We need a side cover for a busway housing, 348 mm long, which goes on last, when everything inside is in place. Datum: x from the cover's middle, y into the housing from the plane of the flange edges, z from the lower end.

It holds on to two aluminium flanges whose outer faces are at x = ±95. They are 2.5 mm thick, and each has a bead 2 mm wide and 1.8 mm high on its inner face at y = 7.5. The cover must still go on if its own width is 1 mm out. Inside, support channels end at x = ±82 at y = 3.5, widening to ±87 at y = 14.5. An M6 earth screw enters at x = 0, z = 15 and may carry 9 kA for 1 s. A hanger bracket presses on the outside with 5 kN. The finished run is IP40. Yearly need: 3,000.

With the inside already full, the cover can only slide on lengthwise, and that suits an extrusion: the same grip along the whole edge, and no screws for it.

Each edge takes its flange between an outer rim and an inner lip 14.5 mm deep. A groove in the lip passes over the bead and stops the cover from being pulled off sideways. There is 0.5 mm of play on each side of a flange, so a cover 1 mm wide or narrow still slides on, and the bead still holds by 0.8 mm.

The lips are 3.8 mm thick, with their inner faces at x = ±88.2, 1 mm clear of the support channels. The plate is 2 mm thick and flat outside, so the bracket bears on it fully.

One 6.6 mm hole takes the earth screw. The 6063-T6 is passivated, since that seat has to conduct.

The model, in build123d:

```python
"""Cover."""

from build123d import *

WIDTH, DEPTH = 115, 190
FOOT_Z = 40  # the foot is a joint end like the head
PROFILE_LENGTH, WINDOW = 460, 56  # the covers leave a window for the joint pack at each end
COVER_Z, COVER_LENGTH = FOOT_Z + WINDOW, PROFILE_LENGTH - 2 * WINDOW
WALL = 2.5
BEAD_X, BEAD_WIDTH, BEAD_HEIGHT = 50, 2, 1.8  # on each flange, for the groove in a cover's lip
COVER_WALL, COVER_LIP, COVER_REACH, COVER_RIM = 2, 3.8, 14.5, 1.8
COVER_PLAY = 0.5  # on each side of each flange, so a cover may be 1 wider or narrower
DIE_RADIUS = 0.4
EARTH_HOLE = 6.6
STRAP_WIDTH = 30
EARTH_Z = COVER_Z + STRAP_WIDTH / 2  # mid-width of the earth strap, which lies behind the cover from its lower end up


def mirrored(half):
    """A closed outline from its half at +x."""
    return half + [(-x, y) for x, y in reversed(half)]


def cover_section():
    """The plate lies along x; at each edge a rim and a grooved lip take a profile's flange between them."""
    rim, lip = DEPTH / 2 + COVER_PLAY, DEPTH / 2 - WALL - COVER_PLAY
    with BuildSketch() as section:
        Polygon(*mirrored([
            (rim + COVER_RIM, -COVER_WALL), (rim + COVER_RIM, COVER_RIM), (rim, COVER_RIM), (rim, 0), (lip, 0),
            (lip, COVER_REACH), (lip - COVER_LIP, COVER_REACH), (lip - COVER_LIP, 0)]), align=None)
        with Locations((0, WIDTH / 2 - BEAD_X)), GridLocations(2 * lip, 0, 2, 1):
            Rectangle(2 * BEAD_HEIGHT, BEAD_WIDTH + 2 * COVER_PLAY, mode=Mode.SUBTRACT)
        fillet(section.vertices(), DIE_RADIUS)
    return section.sketch


with BuildPart() as cover:
    extrude(cover_section(), COVER_LENGTH, dir=(0, 0, 1))
    with Locations(Plane.XZ), Locations((0, EARTH_Z - COVER_Z)):  # for the earth strap
        Hole(EARTH_HOLE / 2)

result = cover.part
```
